We need a piece that locks a timing gear to a plain shaft at any angle, without turning it while it is tightened. It must also come out again at overhaul. One per pump, 300 a year.

Zero is the gear's outer face, and distances run outward.
- Shaft: 14.01 mm, ending at +8.
- Gear bore: tapered 1:5 on diameter, 20 mm at 0 and 18 mm at −10. Three M4 threads in the gear on a 31 mm circle.
- On a parallel shaft 44 mm away, a 52 mm disc spins between +1.5 and +2.7.
- The cover's wall stands at +15, and screw heads must clear it too.

It transmits 2.3 N m at worst, at 5,000 rpm, in oil mist at about 100 °C.

A slit cone drawn in axially grips gear and shaft together and puts no twist on either. I turn it from C45 with taper and bore in one chucking, so that they run true to each other, then mill the holes and a 1 mm slit and blacken it.

The cone is cut to stand 0.15 mm short of home, and tightening draws it in. That closes it by 0.03 mm, for which the bore needs room: at 14.00 mm it is 0.01 mm under the shaft, and won't slide on. So I bore it to 14.03 mm before it is slit. It slides on with 0.02 mm of play, which the first 0.10 mm of draw takes up; the last 0.05 mm makes the grip. Three M4 screws at 1.2 N m pull with about 4,500 N. On this taper that holds more than 10 N m, against 2.3.

The neighbour's disc sets the flange. It reaches to 18 mm from this shaft, so the 40 mm flange starts at +4, beyond the disc by 1.3 mm. The screws, whose outer edges lie at 17.5 mm, pass it by 0.5. The flange is 4 mm thick and ends flush with the shaft, which leaves room for the heads.

Such a taper may stick, so two M4 threads in the flange let screws push it off the gear.

The model, in CadQuery:

```python
"""Taper bush. Slit; its three screws at 1.2 N m wedge it between gear and shaft to hold 11 N m, and two in its own threads jack it out. z = 12 is the gear's outer face, the brief's zero."""

import cadquery as cq
from math import cos, radians, sin

BOTH = (1, -1)
CLEARANCE = {3: 3.4, 4: 4.5, 5: 5.5, 6: 6.6}


def polar(r, degrees):
    return r * cos(radians(degrees)), r * sin(radians(degrees))


BUSH_BORE = 14.03  # bored before slitting: 0.02 over the shaft, which the draw closes
TAPER_AT, TAPER_D, TAPER = 2, 18, 1 / 5  # the driven gear's taper bore: its floor, its small end and its rise
BUSH_AT, BUSH_NECK, BUSH_L, BUSH_D, BUSH_SLIT, BUSH_SCREW_R, BUSH_DRAW = 3, 16, 20, 40, 1, 15.5, 0.15
BUSH_SCREWS, BUSH_JACKS = [polar(BUSH_SCREW_R, a) for a in (0, 120, 240)], [(0, s * BUSH_SCREW_R) for s in BOTH]


def taper_radius(z):
    return (TAPER_D + TAPER * (z - TAPER_AT)) / 2


r, rim = BUSH_BORE / 2, BUSH_D / 2
bush = (
    cq.Workplane("XZ")
    .polyline([
        (r, BUSH_AT + 0.3), (r + 0.3, BUSH_AT), (taper_radius(BUSH_AT + BUSH_DRAW), BUSH_AT), (taper_radius(BUSH_NECK + BUSH_DRAW), BUSH_NECK),
        (rim - 0.3, BUSH_NECK), (rim, BUSH_NECK + 0.3), (rim, BUSH_L), (r, BUSH_L),
    ])
    .close()
    .revolve(360, (0, 0, 0), (0, 1, 0))
    .faces(">Z").workplane(origin=(0, 0, 0))
    .pushPoints(BUSH_SCREWS).hole(CLEARANCE[4])
    .pushPoints(BUSH_JACKS).hole(4)
)
slit = cq.Workplane("XY").box(BUSH_D, BUSH_SLIT, BUSH_L, centered=(False, True, False)).translate((-BUSH_D, 0, 0))

result = bush.cut(slit)
```
